- Carries and drives one corner of a light machine on damp beach sand.
- Axle: M8 threaded rod, 47 mm above the sand. Datum is the roller's inner end face; the rod ends 150 mm beyond it.
- Inner end: one M8 nut (13 mm across flats, 6.8 thick), locked on the rod, lies just inside the datum face and brings the torque, 0.45 N m steady and 0.9 peak. A second nut is jammed against it from outside.
- Outer end: an M8 lock nut, 9.2 mm high, holds the roller on. It must be reached with a socket.
- The next roller's axle is parallel, 108 mm away.
- Load: 19 N at rest, 140 N when someone leans on the machine.
- It should sink little and not slip.
- Four a year.

Axle height fixes the diameter at 94 mm, which leaves 14 mm to the next roller. A length of 160 mm spreads 19 N to 0.12 N/mm. The tread has 54 ribs between grooves 1 mm deep, for grip.

It is printed upright in PETG and is mostly hollow: a skin of about 3 mm, three 1.7 mm webs and a hexagonal hub. The cells are sealed, so sand can't collect in them, and close under a 45° roof that prints without support.

The drive nut sits in a 6.8 mm deep hexagon pocket, inside a 24 mm boss. At the other end a cone, 86 mm wide and 26 deep, puts the lock nut's seat at 134 mm, within the rod's reach and open to a socket. The 8.2 mm bore touches the rod near both ends only and is relieved between, so the roller is held at two places far apart.

The part in FreeCAD (millimetres):

```python
"""Roller."""

import math

import FreeCAD as App
import Part
from FreeCAD import Vector

HEX_FLATS = {3: 5.5, 5: 8, 7: 10, 8: 13}
NUT_H = {3: 2.4, 5: 4.7, 8: 6.8}  # ISO 4032
LEAD_IN = 0.5
ROLLER_D, ROLLER_L, ROLLER_EDGE, ROLLER_NOSE = 94, 160, 2.5, 3.5
RIBS, FLUTE_W, FLUTE_DEPTH = 54, 4, 1
CONE_D, CONE_FLOOR_D, CONE_DEPTH = 86, 22, 26
ROLLER_BORE, ROLLER_HUB, ROLLER_BOSS, ROLLER_WALL = 8.2, 12, (24, 10), 3
CELL_SIDES, WEBS, WEB_T, ROOF_H, HUB_RELIEF = 12, 3, 1.7, 44, 8.6

ORIGIN, Z_AXIS = Vector(0, 0, 0), Vector(0, 0, 1)


def regular_polygon(radius, sides, z):
    """Closed wire with its corners at radius, the first one on +x."""
    points = []
    for i in range(sides):
        angle = 2 * math.pi * i / sides
        points.append(Vector(radius * math.cos(angle), radius * math.sin(angle), z))
    return Part.makePolygon(points + [points[0]])


def hex_prism(flats, z, height):
    """Hexagonal prism, sized across its flats."""
    wire = regular_polygon(flats / 2 / math.cos(math.pi / 6), 6, z)
    return Part.Face(wire).extrude(Vector(0, 0, height))


rim, bore = ROLLER_D / 2, ROLLER_BORE / 2
outline = Part.makePolygon([
    Vector(rim - ROLLER_NOSE, 0, ROLLER_L),
    Vector(CONE_D / 2, 0, ROLLER_L),
    Vector(CONE_FLOOR_D / 2, 0, ROLLER_L - CONE_DEPTH),
    Vector(bore, 0, ROLLER_L - CONE_DEPTH),
    Vector(bore, 0, 0),
    Vector(rim - ROLLER_EDGE, 0, 0),
    Vector(rim, 0, ROLLER_EDGE),
    Vector(rim, 0, ROLLER_L - ROLLER_NOSE),
])
nose_mid = ROLLER_NOSE * (1 - math.sqrt(0.5))
nose = Part.Arc(
    Vector(rim, 0, ROLLER_L - ROLLER_NOSE),
    Vector(rim - nose_mid, 0, ROLLER_L - nose_mid),
    Vector(rim - ROLLER_NOSE, 0, ROLLER_L),
).toShape()
section = Part.Face(Part.Wire(outline.Edges + [nose]))
roller = section.revolve(ORIGIN, Z_AXIS, 360)

# flutes between the ribs of the tread
flute = Part.Face(Part.makePolygon([
    Vector(rim, -FLUTE_W / 2, 0),
    Vector(rim, FLUTE_W / 2, 0),
    Vector(rim - FLUTE_DEPTH, 0, 0),
    Vector(rim, -FLUTE_W / 2, 0),
])).extrude(Vector(0, 0, ROLLER_L))
roller = roller.cut([flute.rotated(ORIGIN, Z_AXIS, i * 360 / RIBS) for i in range(RIBS)])

# sealed cells between a hexagonal hub and radial webs, under a sloping roof
cells = Part.Face(regular_polygon(rim - ROLLER_WALL, CELL_SIDES, ROLLER_WALL)).extrude(
    Vector(0, 0, ROLLER_L - ROLLER_WALL))
cells = cells.cut(hex_prism(ROLLER_HUB, 0, ROLLER_L))
web = Part.makeBox(rim, WEB_T, ROLLER_L, Vector(0, -WEB_T / 2, 0))
for i in range(WEBS):
    cells = cells.cut(web.rotated(ORIGIN, Z_AXIS, i * 360 / WEBS))
cells = cells.cut(Part.makeCylinder(ROLLER_BOSS[0] / 2, ROLLER_BOSS[1]))
roof_r = rim + ROLLER_WALL
roof = Part.makeLoft([
    regular_polygon(roof_r - ROOF_H / math.cos(math.pi / CELL_SIDES), CELL_SIDES, ROLLER_L - ROOF_H),
    regular_polygon(roof_r, CELL_SIDES, ROLLER_L),
], True, True)
cells = cells.cut(roof)
roller = roller.cut(cells)

# the hub touches the axle at its two ends only
relief_top = ROLLER_L - ROOF_H + ROLLER_WALL + 1
relief_bottom = ROLLER_BOSS[1] + ROLLER_WALL
relief = hex_prism(HUB_RELIEF, relief_bottom, relief_top - relief_bottom)
relief = relief.makeChamfer(1, [e for e in relief.Edges if abs(e.CenterOfMass.z - relief_top) < 1e-4])
roller = roller.cut(relief)

# the nut in this pocket drives the roller; as printed it is 0.1 to 0.2 tight
roller = roller.cut(hex_prism(HEX_FLATS[8], 0, NUT_H[8])).removeSplitter()
mouth = [e for e in roller.Edges
         if abs(e.CenterOfMass.z) < 1e-4 and e.BoundBox.XMax < HEX_FLATS[8]]
roller = roller.makeChamfer(LEAD_IN, mouth)

result = roller
Part.show(result)
```
